This part holds the field, brushes and upper bearing of a 920 W double-insulated motor at 21,400 rpm. Heights start at its lower joint; positions are from the motor axis, in mm.

- Field: 72 across, 56 over flats facing ±x, height 22 to 72, 0.85 kg, pushed up from below. Its coils, 62 across, reach from height 9 to 85; the armature's winding inside it, 36 across at its upper end, reaches 86.
- Upper bearing: 22 x 7, height 119 to 126, with a 1.2 wave washer above.
- Commutator: 26 across, height 93 to 111, live.
- Two brush holders along ±y: 8 wide, 22 long, 11 high, from height 100, inner ends at radius 14.5, each clamped by a strip and a 2.9 tapping screw.
- Below: 4.8 tapping screws at x 31.7 and -33.3, y ±37.5; 7 mm dowels at (31.7, -37.5) and (-33.3, 37.5).
- Above: a cover on 3.9 tapping screws at x 23.7 and -19.8, y ±37.5.

Air flows down through it. 1,500 a year.

The housing is itself part of the insulation, so it is moulded in flame-retardant PA6-GF30, with 2.5 mm walls and a 3 mm deck under the brushes.

A moulding alone is not true enough at this speed. Field seat, bearing seat and dowel holes are moulded with stock and cut in one set-up, so the two seats share one axis and the dowels place it truly. The field seat is 0.08 mm tight and the bearing seat 0.05, to stay tight when the nylon is warm.

Inside, ribs grip the field and ledges stop its top. The bearing sits in a tower on two legs, with the brushes reaching in between. Two outer ribs and gussets under the deck stiffen it, since a soft tower would bring the armature's critical speed down toward running speed. The bearing lies 3 mm deep, which keeps it 8 mm from the live commutator.

Walled pockets locate the brush holders. Openings in the deck pass air and leads.

CAD program (FreeCAD, mm):

```python
"""Motor housing. Its lower joint lies at z = 173 (HOUSING_Z), the motor axis at x = -4.68 (MOTOR_X), y = 0."""

import FreeCAD as App
import Part
from FreeCAD import Vector
from math import cos, radians, tan

THROUGH = 330
FIRST_M, HELIX, ARMATURE_N, LAY_WHEEL_N, SECOND_M, LAY_N, GEAR_N = 0.8, 18, 10, 71, 1.25, 10, 52  # the helix thrusts the armature down
LAY_X = -SECOND_M * (LAY_N + GEAR_N) / 2
MOTOR_X = LAY_X + FIRST_M * (ARMATURE_N + LAY_WHEEL_N) / 2 / cos(radians(HELIX))
HOUSING_Z = 173
STEP_Z = 203
DECK_Z = 273
MOTOR_TOP = 308.5
ARMATURE_BEARING_Z = (153, 292)
FLANGE_PLAN = [(-43, -43.5, 6), (32.5, -43.5, 7), (42, 0, 80), (32.5, 43.5, 7), (-43, 43.5, 6), (-44.5, 0)]
MOTOR_REAR = -43.2
MOTOR_PLAN = [(-29.7, -43.5, 4), (24.5, -43.5, 4), (24.5, -27, 3), (35, -12.5, 24), (35, 12.5, 24), (24.5, 27, 3), (24.5, 43.5, 4),
              (-29.7, 43.5, 4), (MOTOR_REAR, 6, 6), (MOTOR_REAR, -6, 6)]
MOTOR_SCREWS = [(x, y) for x in (27, -38) for y in (-37.5, 37.5)]
DOWELS = MOTOR_SCREWS[::3]
DOWEL_D = 7
DOWEL_SEAT = 5.5
CAP_SCREWS = [(x, y) for x in (-24.5, 19) for y in (-37.5, 37.5)]
MOTOR_BOSS_R = 5.5
TOWER_SPRING = (17.8, 21.6, 1.2)
MOULD_DRAFT = 0.6
MOTOR_WALL = 2.5
VENT_PITCH = 8
FIELD_D = 72
FIELD_W = 56
FIELD_Z = (195, 245)
HOLDER_SIZE = (8, 22, 11)
HOLDER_Y = 25.5
CLAMP_X = 8.5
CLAMP_Y = 23
FIELD_FIT, TOWER_FIT, GUSSET_Z, POCKET_WALL, POCKET_RIM = 0.08, 0.05, 261, 1.5, 5  # both fits stay tight in warm nylon
TOWER_Z, TOWER_RIB_T, TOWER_RIB_R = 289, 2, 34  # the bearing lies deep in its tower, 8 clear of commutator and brush holders
BEARINGS = {"608": (8, 22, 7)}


def outline(corners, z, inset=0):
    """A wire at z through corners (x, y) or (x, y, radius), counter-clockwise, drawn in by inset."""
    bends = []
    for i, (x, y, *radius) in enumerate(corners):
        corner = Vector(x, y, z)
        before = (corner - Vector(*corners[i - 1][:2], z)).normalize()
        after = (Vector(*corners[(i + 1) % len(corners)][:2], z) - corner).normalize()
        spread = 1 + before.dot(after)
        corner = corner + Vector(0, 0, 1).cross(before + after) * (inset / spread)
        if not radius:
            bends.append((corner,))
            continue
        bend = before.cross(after).z / spread  # tangent of half the turn, negative at an inner corner
        side = 1 if bend > 0 else -1
        r = radius[0] - side * inset
        start = corner - before * (r * abs(bend))
        end = corner + after * (r * abs(bend))
        centre = start + Vector(0, 0, 1).cross(before) * (side * r)
        bends.append((start, centre + (corner - centre).normalize() * r, end))
    edges = []
    for last, bend in zip(bends[-1:] + bends[:-1], bends):
        edges.append(Part.LineSegment(last[-1], bend[0]).toShape())
        if len(bend) == 3:
            edges.append(Part.Arc(*bend).toShape())
    return Part.Wire(edges)


def oblong(x0, x1, y0, y1, radius=None):
    return [(x, y, radius) if radius else (x, y) for x, y in ((x0, y0), (x1, y0), (x1, y1), (x0, y1))]


def centred(size, at=(0, 0)):
    return oblong(at[0] - size[0] / 2, at[0] + size[0] / 2, at[1] - size[1] / 2, at[1] + size[1] / 2)


def prism(corners, z0, z1, lean=0, inset=0):
    """The outline carried from z0 to z1, narrowing by the draft angle lean."""
    narrowing = abs(z1 - z0) * tan(radians(lean))
    return Part.makeLoft([outline(corners, z0, inset), outline(corners, z1, inset + narrowing)], True, True)


def disc(at, radius, z0, z1, lean, seam=0):
    """A round prism from z0 to z1, narrowing by the draft angle lean, its seam at the angle seam."""
    height = abs(z1 - z0)
    tip = radius - height * tan(radians(lean))
    low, high = (radius, tip) if z1 > z0 else (tip, radius)
    cone = Part.makeCone(low, high, height, Vector(at[0], at[1], min(z0, z1)))
    return cone.rotated(Vector(at[0], at[1], 0), Vector(0, 0, 1), seam)


def turned(corners):
    """A profile (radius, z) turned about z."""
    points = [Vector(r, 0, z) for r, z in corners]
    return Part.Face(Part.makePolygon(points + points[:1])).revolve(Vector(0, 0, 0), Vector(0, 0, 1), 360)


def placed(shape, turn):
    """A copy of the shape, carried by the placement turn."""
    shape = shape.copy()
    shape.Placement = turn * shape.Placement
    return shape


CLAMP_Z, HOLDER_END = DECK_Z + HOLDER_SIZE[2], HOLDER_Y + HOLDER_SIZE[1] / 2
BRUSHES = [App.Placement(Vector(MOTOR_X, 0, 0), App.Rotation(Vector(0, 0, 1), a)) for a in (0, 180)]
TOWER_D = BEARINGS["608"][1] - TOWER_FIT
TOWER_L = ARMATURE_BEARING_Z[1] + BEARINGS["608"][2] + TOWER_SPRING[2] - TOWER_Z


def housing_room():
    roof, shoulder = DECK_Z - 3, STEP_Z - MOTOR_WALL
    room = prism(MOTOR_PLAN, HOUSING_Z, roof, MOULD_DRAFT, MOTOR_WALL)
    room = room.fuse(prism(FLANGE_PLAN, HOUSING_Z, shoulder, MOULD_DRAFT, MOTOR_WALL))
    for at in MOTOR_SCREWS:  # the seams of the bosses lie in the side walls
        room = room.cut(disc(at, MOTOR_BOSS_R, shoulder, HOUSING_Z, MOULD_DRAFT, 90 if at[1] > 0 else -90))
        room = room.fuse(disc(at, 2.05, HOUSING_Z, shoulder, 0.5))
    for at in CAP_SCREWS:
        room = room.cut(disc(at, 4, roof, roof - 17, MOULD_DRAFT, 90 if at[1] > 0 else -90))
    room = room.cut(disc((MOTOR_X, 0), 19.2, roof, GUSSET_Z, 1, 57))  # a skirt under the tower, its seam in a gusset
    for turn in BRUSHES:  # ribs round the field, with stock for milling; gussets from them to the skirt; the field's ledges
        for a in (-8, 8):
            for inner, z in ((34, FIELD_Z[0]), (15, GUSSET_Z)):
                room = room.cut(placed(prism(oblong(a - 1.4, a + 1.4, inner, 46), roof, z, 0.5), turn))
            for inner, z in ((27.2, FIELD_Z[0] + 10), (7, GUSSET_Z)):
                room = room.cut(placed(prism(oblong(inner, 46, 2 * a - 1.4, 2 * a + 1.4), roof, z, 0.5), turn))
        room = room.cut(placed(prism(oblong(-1.2, 1.2, 33, 46), roof, FIELD_Z[1], 0.5), turn))
        room = room.fuse(placed(prism(oblong(21.5, 27.5, -14, 14, 2.5), roof, DECK_Z, 3), turn))  # air and leads pass the deck
    seat, top = TOWER_D / 2 - 0.3, TOWER_Z + TOWER_L  # with stock for boring
    tower = turned([(0, GUSSET_Z), (16.7, GUSSET_Z), (16.5, roof), (14, TOWER_Z), (seat, TOWER_Z), (seat - 0.1, top), (8, top), (7.9, top + 1), (0, top + 1)])
    return room.fuse(tower.translated(Vector(MOTOR_X, 0, 0)))


def motor_housing_moulding():
    housing = prism(MOTOR_PLAN, HOUSING_Z, DECK_Z, MOULD_DRAFT)
    core = prism(MOTOR_PLAN, HOUSING_Z, DECK_Z, MOULD_DRAFT, 0.5)
    for y in (-40, 40):
        housing = housing.cut(prism(centred((14, 24), (24, y)), 254, DECK_Z).cut(core))
    flange = prism(FLANGE_PLAN, HOUSING_Z, STEP_Z, MOULD_DRAFT)
    rim_edges = [e for e in flange.Edges if all(abs(v.Z - STEP_Z) < 1e-4 for v in e.Vertexes)]
    housing = housing.fuse(flange.makeFillet(3, rim_edges))
    leg = turned([(0, DECK_Z), (19, DECK_Z), (16.5, TOWER_Z + 3), (0, TOWER_Z + 3)]).common(
        prism(oblong(6, 25, -25, 25), DECK_Z, MOTOR_TOP, 1))
    for turn in BRUSHES:
        housing = housing.fuse(placed(leg, turn))
    housing = housing.fuse(disc((MOTOR_X, 0), 14, TOWER_Z, TOWER_Z + TOWER_L + 3.5, 1))  # the upper bearing's tower
    brace = turned([(0, DECK_Z), (TOWER_RIB_R, DECK_Z), (TOWER_RIB_R, DECK_Z + 4), (13, TOWER_Z + TOWER_L), (0, TOWER_Z + TOWER_L)])
    brace = brace.rotated(Vector(0, 0, 0), Vector(0, 0, 1), 90)  # takes the seam out of the ribs
    brace = brace.common(prism(centred((THROUGH, TOWER_RIB_T)), DECK_Z, MOTOR_TOP, 0.5))
    housing = housing.fuse(brace.translated(Vector(MOTOR_X, 0, 0)))  # its two ribs
    # The brush's spring seats its holder in a pocket, whose rim gives 11 of creepage; the clamp spans from a heel to the holder
    side, rim, end = HOLDER_SIZE[0] / 2 + 0.05, HOLDER_SIZE[0] / 2 + POCKET_WALL, HOLDER_END + POCKET_WALL
    pocket = [oblong(-rim, -side, 19.5, end), oblong(side, rim, CLAMP_Y - 2, end), oblong(-rim, rim, HOLDER_END, end)]
    clamp = (CLAMP_X, CLAMP_Y)
    for turn in BRUSHES:
        for wall in pocket:
            housing = housing.fuse(placed(prism(wall, DECK_Z, DECK_Z + POCKET_RIM, MOULD_DRAFT), turn))
        housing = housing.fuse(placed(disc(clamp, CLAMP_X - HOLDER_SIZE[0] / 2 - 0.6, DECK_Z, CLAMP_Z - 0.5, MOULD_DRAFT), turn))
        heel = oblong(CLAMP_X + 2.5, CLAMP_X + 4.5, CLAMP_Y - 3, CLAMP_Y + 3)
        housing = housing.fuse(placed(prism(heel, DECK_Z, CLAMP_Z, MOULD_DRAFT), turn))
        housing = housing.cut(placed(disc(clamp, 1.2, CLAMP_Z, DECK_Z - 0.5, 0.5), turn))
    for k in range(-2, 3):  # teeth in the cover's vents
        x = 33 - 0.9 * k * k
        housing = housing.fuse(prism(oblong(x - 2.5, x, k * VENT_PITCH - 2, k * VENT_PITCH + 2), DECK_Z, DECK_Z + 4, 1))
    housing = housing.cut(housing_room())
    for at in CAP_SCREWS:
        housing = housing.cut(disc(at, 1.65, DECK_Z, DECK_Z - 17, 0.5))
    return housing


bearing_seat = Part.makeCylinder(TOWER_D / 2, TOWER_L, Vector(MOTOR_X, 0, TOWER_Z))

field_l = FIELD_Z[1] - HOUSING_Z
field_seat = Part.makeCylinder((FIELD_D - FIELD_FIT) / 2, field_l, Vector(MOTOR_X, 0, HOUSING_Z)).common(
    Part.makeBox(FIELD_W - FIELD_FIT, FIELD_D + 1, field_l,
                 Vector(MOTOR_X - (FIELD_W - FIELD_FIT) / 2, -(FIELD_D + 1) / 2, HOUSING_Z)))
field_seat = field_seat.makeFillet(7.5, [e for e in field_seat.Edges if e.BoundBox.ZLength > 1])

dowel_seats = [Part.makeCylinder(DOWEL_D / 2, DOWEL_SEAT, Vector(x, y, HOUSING_Z)) for x, y in DOWELS]

result = motor_housing_moulding().cut(bearing_seat).cut(field_seat)
for dowel_seat in dowel_seats:
    result = result.cut(dowel_seat)
result = result.removeSplitter()
Part.show(result)
```
